Design the cover round a rotary table's motor, valve and wiring, 60 a year. It bolts to the housing's flat end and continues its outline. Datums: that face; the table axis, from which y runs to the back; the foot plane, from which z runs up.

- Outline at the face: y -267 to 215, z 10 to 265; both back corners chamfered 10.
- Grooves along the housing's top, to be carried on: at y -185, -165, 165 and 185, radius 6.5, 3 deep.
- M8 threads in the housing at (y, z): (-217, 228), (-24, 228), (176, 228), (176, 47), (-48, 47), (-240, 31).
- Motor: 130 square at (-144, 90), ending 168 from the face.
- End cover: 462 x 233, fourteen M5 on 446 x 217.
- Access cover: overlaps the joint by 17, seated at y -237 between z 40 and 227; three M5, 10 from the joint, at z 48, 133.5 and 219.

Coolant splashes outside; condensate and exhaust air must escape, with the table lying or standing on its -y side, which is at y -270.

A large, light shell at 60 a year suits an aluminium sand casting. It is cast standing on its joint face, round one core, with both ends machined.

It is 170 mm long, so the motor ends 2 mm inside. Walls are 8 mm, but 5 mm under the grooves in the top, and taper by 1 degree for the pattern. The outer end has a 10 mm thick frame round a 430 x 201 opening, which gives the end cover's screws their threads and lets a hand in.

Five screws go through 12 mm lugs inside, and the sixth through the solid corner below the notch for the access cover, so none of the six shows outside. The notch is 18 mm long and carries that cover's three threads. It is milled along with the joint face, as the cover's seat must lie flush with the housing's.

Two holes drain it. A 5 mm one in the floor lies near the joint, where the taper makes the floor lowest. A 4 mm one in the front wall serves when the table stands upright. The hole that is not at the bottom lies in an upright wall and would let splashed coolant in, so a push-in plug of nitrile rubber closes it: the 4 mm hole with the table lying, the 5 mm one with it upright. The other stays open for water and air. The plugs are tapered, as snap-in ones are made for sheet and don't suit an 8 mm wall. Each table is delivered with the 4 mm hole plugged and the 5 mm plug loose, and its manual must say that whoever stands it upright plugs the 5 mm hole and opens the other.

The part in build123d (millimetres):

```python
"""Motor enclosure. x runs from the table axis, so the joint face is at x 200; y and z are the brief's."""

from math import radians, tan
from build123d import *

def border(width, height, across, up):
    """Evenly spaced places round a rectangle."""
    return [(width * (i / (across - 1) - 0.5), height * (j / (up - 1) - 0.5))
            for i in range(across) for j in range(up) if i in (0, across - 1) or j in (0, up - 1)]


CLEAR = {3: 3.4, 5: 5.8, 6: 6.6, 8: 9, 10: 11, 16: 17.5}
X0, X1, Y0, Y1, TOP = -180, 200, -270, 215, 265  # -Y0 is the centre height
EDGE = 10
RAIL_Z, RECESS_Y = (40, 227), -237
GROOVE_Y = (-185, -165, 165, 185)
GROOVE_R = 6.5
GROOVE_DEPTH = 3
CAST_R = 4
BOX_X, BOX_Y, BOX_Z, BOX_WALL, BOX_EDGE, DRAFT = 370, -267, 10, 8, 6, 1  # tapers by its draft
BOX_MID, BOX_SIZE = ((BOX_Y + Y1) / 2, (BOX_Z + TOP) / 2), (Y1 - BOX_Y, TOP - BOX_Z)
NOTCH_X, NOTCH_R, WEEP_AT, WEEP_D = 218, 2.5, (234, 44), 4
DRIP_AT, DRIP_D = (210, 60), 5  # drains the floor and lets the exhaust air out; a rubber plug closes this or the weep, whichever is not at the bottom
LUGS, LUG_W, LUG_T = [(-217, 228), (-24, 228), (176, 228), (176, 47), (-48, 47)], 24, 12
CORNER_AT, CORNER_X = (-240, 31), NOTCH_X + BOX_WALL  # one more screw, through the solid corner below the notch
OPENING, FRAME_T = (430, 201), 10
ACCESS_SIZE = (396, 185)
ACCESS_MID = (X0 + 1 + ACCESS_SIZE[0] / 2, sum(RAIL_Z) / 2)
ACCESS_SCREWS = border(382, 171, 4, 3)
END_SCREWS = border(446, 217, 6, 3)
DOWN = (Align.CENTER, Align.CENTER, Align.MAX)
CUT = Mode.SUBTRACT


def below(z, places=((0, 0),)):
    return [Pos(x, y, z) * Rot(180, 0, 0) for x, y in places]


def right(x, places):
    return [Plane.YZ.offset(x).location * Pos(y, z) for y, z in places]


def left(x, places):
    return [place * Rot(0, 180, 0) for place in right(x, places)]


def front(y, places):
    return [Plane.XZ.offset(-y).location * Pos(x, z) for x, z in places]


def shifted(places, by):
    return [(u + by[0], v + by[1]) for u, v in places]


def block(xs, ys, zs, mode=Mode.ADD):
    with Locations((xs[0], ys[0], zs[0])):
        Box(xs[1] - xs[0], ys[1] - ys[0], zs[1] - zs[0], align=Align.MIN, mode=mode)


def drill(places, d, depth):
    with Locations(*places):
        Cylinder(d / 2, depth, align=DOWN, mode=CUT)


ACCESS_HOLES = shifted(ACCESS_SCREWS, ACCESS_MID)


def enclosure_body(inset, x0, x1):
    """The enclosure's drafted outside, or its inside one wall further in."""
    with BuildPart() as body:
        for x in (x0, x1):
            shrink = inset + (x - X1) * tan(radians(DRAFT))
            with BuildSketch(Plane.YZ.offset(x)) as outline:
                with Locations(BOX_MID):
                    Rectangle(BOX_SIZE[0] - 2 * shrink, BOX_SIZE[1] - 2 * shrink)
                if inset:
                    fillet(outline.vertices(), EDGE)
                else:
                    chamfer(outline.vertices().group_by(Axis.X)[-1], EDGE)
        loft(ruled=True)
    return body.part


def enclosure_room(stock=0):
    """The cored inside, with the screw lugs and the wall behind the notch."""
    with BuildPart() as room:
        add(enclosure_body(BOX_WALL, X1 - stock, BOX_X - FRAME_T))
        fillet(room.edges().group_by(Axis.X)[-1], CAST_R)
        block((X1 - stock, CORNER_X), (Y0, RECESS_Y + FRAME_T), (0, TOP), CUT)
        fillet(room.edges().filter_by_position(Axis.X, NOTCH_X + 1, CORNER_X + 1), 3)
        with BuildSketch(Plane.YZ.offset(X1 - stock)):
            for y, z in LUGS:
                with Locations((y, z + (LUG_W if z > BOX_MID[1] else -LUG_W))):
                    SlotCenterToCenter(2 * LUG_W, LUG_W, rotation=90)
        extrude(amount=LUG_T + stock, mode=CUT)
        with BuildSketch(Plane.YZ.offset(BOX_X - FRAME_T)):
            with Locations(BOX_MID):
                RectangleRounded(*OPENING, EDGE)
        extrude(amount=FRAME_T + stock)
    return room.part


def enclosure_outside(stock=0):
    with BuildPart() as box:
        add(enclosure_body(0, X1 - stock, BOX_X))
        chamfer(box.edges().group_by(Axis.X)[-1], BOX_EDGE)
        with Locations(*[Pos(X1, y, TOP + GROOVE_R - GROOVE_DEPTH) * Rot(0, DRAFT - 90, 0) for y in GROOVE_Y]):
            Cylinder(GROOVE_R, 2 * (BOX_X - X1), mode=CUT)
    return box.part


with BuildPart() as box:
    add(enclosure_outside())
    add(enclosure_room(), mode=CUT)
    with BuildSketch(Plane.YZ.offset(X1)):
        with Locations((Y0, ACCESS_MID[1])):
            RectangleRounded(2 * (RECESS_Y - Y0), RAIL_Z[1] - RAIL_Z[0], NOTCH_R)
    extrude(amount=NOTCH_X - X1, mode=CUT)
    drill(left(X1, [*LUGS, CORNER_AT]), CLEAR[8], CORNER_X - X1)
    drill(right(BOX_X, shifted(END_SCREWS, BOX_MID)), 5, FRAME_T + 2)
    drill(front(RECESS_Y, [p for p in ACCESS_HOLES if p[0] > X1]), 5, FRAME_T + 2)
    drill(front(BOX_Y, [WEEP_AT]), WEEP_D, 2 * BOX_WALL)
    drill(below(BOX_Z, [DRIP_AT]), DRIP_D, 2 * BOX_WALL)

result = box.part
```
